On a firefighting nozzle, a sleeve slides along the barrel to change the water from straight jet to wide fog. Distances run along the nozzle from its tilt axis. The barrel is 76 mm outside and ends at 345, its last 2 mm chamfered; an O-ring of 2.5 mm cord sits in it at 318. The sleeve moves from 20 mm back to 10 mm forward of its middle position, for which the rest is given. An actuator pushes with 400 N, 500 N at most, through a post with a 12.55 mm shank at 350, on a line 64 mm off the axis. The actuator's body lies 52.5 mm from the axis between 222 and 314, and a clamp round the barrel ends at 222. The sleeve carries a stretched-on rubber bumper from 328 to 376 and a glued tooth ring, 87.8 mm across, from 362. Dirty water, outdoors; 25 a year.

The sleeve slides on aluminium in dirty water, so it is turned from 6061 tube and hard-anodised. It runs from 245 to 372; fully back, it stops 3 mm short of the clamp.

The actuator pulls off-centre, so the guide must be long. Even fully forward, 84 mm of the bore lies on the barrel, and 500 N × 64 / 84 gives only about 380 N at each end. The bore is 76.2 mm, 0.2 mm over the barrel. Both ends open at 15° over 3.5 mm, so that the O-ring isn't cut in assembly.

The post is pressed into a 12.5 mm hole at 350. The O-ring's path in the bore ends at 338, short of that hole.

Outside, a 98 mm collar backs the bumper and passes 3.5 mm under the actuator. Two grooves, 91 mm across, let the stretched rubber sink in and grip. An 88 mm recess, 10 mm deep, takes the tooth ring.

CAD program (build123d, mm):

```python
"""Pattern sleeve."""

from math import radians, tan
from build123d import *

EDGE = 0.3  # cut edges that a hand meets are broken by so much
BARREL_D = 76
SLEEVE_AT = 245
SLEEVE_END = 372
BUMPER_AT = 328
POST_AT = 350
POST_SHANK = 12.55
SLEEVE_BORE, SLEEVE_LEAD, LEAD_ANGLE, LEAD_R = BARREL_D + 0.2, 3.5, 15, 1  # ISO 3601-2 lead-in for the O-ring, at each end of the bore
SLEEVE_MOUTH = SLEEVE_BORE + 2 * SLEEVE_LEAD * tan(radians(LEAD_ANGLE))
UP = (0, 0, 1)
ASTERN = (0, -1, 0)
UNDER = (Align.CENTER, Align.CENTER, Align.MAX)


def spot(x, y, z, way=UP, side=None):
    """A place whose z points along way."""
    return Location(Plane((x, y, z), x_dir=side, z_dir=way))


def drill(places, d, depth):
    with Locations(*places):
        Cylinder(d / 2, depth, align=UNDER, mode=Mode.SUBTRACT)


def outline(points):
    """A sketch through (x, y), or (x, y, radius) where the corner is rounded."""
    if sum(a[0] * b[1] - b[0] * a[1] for a, b in zip(points, [*points[1:], points[0]])) < 0:
        points = points[::-1]
    with BuildSketch(mode=Mode.PRIVATE) as shape:
        Polygon(*[p[:2] for p in points], align=None)
        for x, y, r in (p for p in points if len(p) == 3):
            fillet(shape.vertices().sort_by_distance((x, y, 0))[0], r)
    return shape.sketch


def turned(points, mode=Mode.ADD):
    """Revolves a profile of (diameter, z) or (diameter, z, radius) about z."""
    revolve(Plane.XZ * outline([(p[0] / 2, *p[1:]) for p in points]), Axis.Z, mode=mode)


ledge, band, collar = SLEEVE_END - 10, SLEEVE_AT + 40, BUMPER_AT - 4
grips = [(d, z + dz) for z in (BUMPER_AT + 4, BUMPER_AT + 11) for d, dz in ((94, 0), (91, 0), (91, 4), (94, 4))]  # the stretched bumper sinks into these
with BuildPart() as sleeve:
    turned([(SLEEVE_MOUTH, SLEEVE_AT, EDGE), (92, SLEEVE_AT), (96, SLEEVE_AT + 2), (96, band, EDGE), (88, band), (88, collar), (98, collar, EDGE), (98, BUMPER_AT), (94, BUMPER_AT), *grips,
            (94, SLEEVE_END - 1), (92, SLEEVE_END), (88, SLEEVE_END), (88, ledge), (SLEEVE_MOUTH, ledge, EDGE), (SLEEVE_BORE, ledge - SLEEVE_LEAD, LEAD_R), (SLEEVE_BORE, SLEEVE_AT + SLEEVE_LEAD, LEAD_R)])
    drill([spot(0, -47, POST_AT, ASTERN)], POST_SHANK - 0.05, 12)

result = sleeve.part
```
